We need the front cover of a robot's torso, the part its owner looks at most. Heights count from the waist axis, depths from the seam with the back cover.

- Back cover: meets it in one upright plane. Six M4 screws come from behind, at heights 142, 215 and 391, and 88, 108 and 100 mm to each side; its bosses end 8 mm ahead of the seam.
- Hip cover: ends at 113 mm, 186 mm wide.
- Frame: reaches 52 mm ahead, and 123 mm to each side between 280 and 365 mm.
- Shoulder drives: on a cross axis at height 330, 90 mm in diameter, out to 151 mm. A 71 mm arm stem turns in each. The moving arm begins at 161 mm.
- Neck: leaves through the top at 407 mm; a collar is bonded round it.

No screws may show in front. It gets bumped and wiped. 200 a year.

A rounded shell with screw bosses and a close seam can't be formed from sheet, so it is injection-moulded in ABS. An aluminium tool is enough for 200 a year. The wall is 2 mm but for the bosses, and the shell is painted, which hides the gate.

It parts at the seam plane. Its sides narrow forward by 1 degree, so it leaves the tool straight ahead without slides for the body.

To keep the front clean, the six screws come from behind. The bosses start 8 mm ahead of the seam, where the back cover's end, and take brass M4 inserts. They are cored out to 5 mm, which leaves walls 3.2 mm thick round the inserts and about 4 mm where they meet the 2 mm shell. Anything much over 1.2 mm there sinks and shows on the chest. Slimmer bosses wouldn't cure that: the draft of 0.6 degrees inside and out adds about 0.8 mm on the way to the shell, so 1.2 mm there would leave only 0.4 mm round the inserts, which would split it. So the bosses stay stout, and on every shell the six places are filled with plastic filler and sanded flat, a day after moulding and before it is primed and painted. That is handwork on 1200 places a year.

At each shoulder a short round stub, 110 mm across at its end, encloses the 90 mm drive and stops at 154.5 mm, clear of the moving arm. A 75 mm opening leaves 2 mm round the turning stem; this shell has its front half. The top is cut open for the neck.

The part in CadQuery (millimetres):

```python
"""Chest shell."""

import math
import cadquery as cq

BOTH = (-1, 1)
BUTTON_HEAD = 7.6  # M4
SEAM = 0.4
NECK_PLATE_Z = 362
SHOULDER_Z = 330
BELT_TOP = 113
SHELL, SHELL_DRAFT, BOSS_DRAFT = 2, 1, 0.6
INSIDE_R = SHELL / 2  # the roots of the bosses are rounded
TORSO_ROWS = [  # z, depth of the chest, half width, fullness
    (BELT_TOP + SEAM, 68, 94, 3.2),
    (166, 78, 107, 3),
    (230, 94, 126, 3),
    (285, 101, 143, 3.2),
    (335, 98, 147, 3.4),
    (375, 85, 143, 3.2),
    (399, 70, 122, 2.6),
    (410, 59, 82, 2.3),
    (413, 51, 56, 2),
]
STUB_R, STUB_Y = 55, 154.5
SHELL_SCREWS = [(s * y, z) for y, z in ((88, 142), (108, 215), (100, 391)) for s in BOTH]
BOSS_X = -8  # where the two shells' bosses meet
SERVO_L = 34
HORN = 3
NECK_Z = NECK_PLATE_Z + 8 + SERVO_L + HORN
SHOULDER_FLANK = 37.5  # half width at the axis
BOSS_WALL = 1.9


def polar(r, angle):
    return r * math.cos(math.radians(angle)), r * math.sin(math.radians(angle))


def slope(angle):
    return math.tan(math.radians(angle))


def turned(profile, at, way, start):
    """Revolves a sketch (radius, height) about the way from a point, beginning at the start direction."""
    start = cq.Vector(*start)
    plane = cq.Plane(origin=at, xDir=start, normal=start.cross(cq.Vector(*way)))
    return cq.Workplane(plane).placeSketch(profile).revolve(360, (0, 0, 0), (0, 1, 0))


def pairs(items):
    return list(zip(items, items[1:]))


def rank(values, x):
    """How many of the rising values x has reached."""
    return sum(v <= x for v in values)


def flowing(rows, count=240):
    """Close rows on curves that pass through the given ones and never overshoot them."""
    steps = [math.hypot(b[0] - a[0], max(abs(v - u) for u, v in zip(a[1:3], b[1:3]))) for a, b in pairs(rows)]
    rates = [[(v - u) / h for u, v in zip(a, b)] for (a, b), h in zip(pairs(rows), steps)]
    slopes = [rates[0], *([2 * p * q / (p + q) if p * q > 0 else 0 for p, q in zip(a, b)] for a, b in pairs(rates)), rates[-1]]
    run, out = [sum(steps[:k]) for k in range(len(steps) + 1)], []
    for i in range(count + 1):
        k = min(rank(run, run[-1] * i / count), len(steps)) - 1
        h, t = steps[k], (run[-1] * i / count - run[k]) / steps[k]
        weights = (1 + 2 * t) * (1 - t) ** 2, t * t * (3 - 2 * t), t * (1 - t) ** 2 * h, t * t * (t - 1) * h
        out.append([sum(w * v for w, v in zip(weights, four)) for four in zip(rows[k], rows[k + 1], slopes[k], slopes[k + 1])])
    return out


def trunk_body(wall=0, count=20):
    """A smooth solid along z through the torso's rows, of which the chest takes its half; with a wall, the room in it, which runs out of the bottom."""
    fine = flowing(TORSO_ROWS)
    heights = [r[0] for r in fine]

    def row_at(z):
        k = min(max(rank(heights, z), 1), len(fine) - 1)
        t = min(max((z - heights[k - 1]) / (heights[k] - heights[k - 1]), 0), 1)
        return [u + (v - u) * t for u, v in zip(fine[k - 1], fine[k])]

    def inside(z):
        near = [(row_at(z + dz), r) for r, dz in (polar(wall, a) for a in range(-85, 86, 5))]
        return z, min(q[1] - r for q, r in near), min(q[2] - r for q, r in near), row_at(z)[3]

    def section(z, depth, half, n):
        ways = [polar(1, 7.5 + 15 * k) for k in range(24)]
        reach = [(abs(c) ** n + abs(s) ** n) ** (-1 / n) for c, s in ways]
        unit = [(c * r, s * r) for (c, s), r in zip(ways, reach)]
        points = [cq.Vector(depth * u, v * (half + slope(SHELL_DRAFT) * depth * u), z) for u, v in unit]
        return cq.Wire.assembleEdges([cq.Edge.makeSpline(points, periodic=True, parameters=list(range(25)))])

    stations = fine[:: (len(fine) - 1) // count]
    if wall:
        low, high = heights[0] - 1, heights[-1] - wall
        stations = [inside(low + (r[0] - heights[0]) * (high - low) / (heights[-1] - heights[0])) for r in stations]
    return cq.Workplane(obj=cq.Solid.makeLoft([section(*r) for r in stations]))


def torso_body(wall=0):
    """The trunk with a stub for each shoulder."""
    profile = (
        cq.Sketch()
        .polygon([(0, 100), (STUB_R + 4 - wall, 100), (STUB_R - wall, STUB_Y - wall - 2.5), (0, STUB_Y + 5 - wall), (0, 100)])
        .vertices(">(1,1,0)")
        .fillet(8 - wall)
        .reset()
    )
    torso = trunk_body(wall)
    across, up = polar(1, 50)
    for side in BOTH:
        torso = torso.union(turned(profile, (0, 0, SHOULDER_Z), (0, side, 0), (across, 0, side * up)))
    if not wall:
        # where the stubs leave the trunk
        torso = torso.edges().filter(lambda e: e.geomType() == "BSPLINE" and abs(e.Center().y) > 100).fillet(SHELL)
    return torso


def on_front(points, x):
    return [(x, y, z) for y, z in points]


def boss(point, length=90):
    r = BUTTON_HEAD / 2 + BOSS_WALL
    profile = cq.Sketch().polygon(
        [(0, 0), (r - 1.25, 0), (r, 2.5), (r + (length - 2.5) * slope(BOSS_DRAFT), length), (0, length), (0, 0)]
    )
    return turned(profile, point, (-1, 0, 0), (0, 0, -1))


SHELL_BOSSES = on_front(SHELL_SCREWS, BOSS_X)  # the chest sinks over them, and is filled and sanded flat there before painting

# the screws' pilot holes
core = cq.Sketch().polygon([(0, 0), (2.5, 0), (2.5, 8), (2.5 - 60 * slope(BOSS_DRAFT), 68), (0, 68), (0, 0)])
cores = cq.Workplane()
for point in SHELL_BOSSES:
    cores = cores.union(turned(core, point, (-1, 0, 0), (0, 0, -1)))
cores = cores.intersect(trunk_body(SHELL + 0.2))

# the room in the shell, around the bosses
room = torso_body(SHELL)
for point in SHELL_BOSSES:
    room = room.cut(boss(point))
room = (
    room.edges()
    .filter(lambda e: e.geomType() == "BSPLINE" and e.Center().x < -20 and abs(e.Center().y) < 120)
    .fillet(INSIDE_R)
)

back_half = cq.Workplane("XY").box(300, 400, 1000, centered=(False, True, True))
shoulders = cq.Workplane("XZ", origin=(0, 0, SHOULDER_Z)).circle(SHOULDER_FLANK).extrude(200, both=True)

top, depth, half, _ = TORSO_ROWS[-1]
neck_opening = cq.Workplane("XY", origin=(0, 0, NECK_Z)).ellipse(depth + 1, half + 2).extrude(top + 1 - NECK_Z)

shell = torso_body().cut(room).cut(back_half).cut(shoulders).cut(neck_opening).cut(cores)

result = shell
```
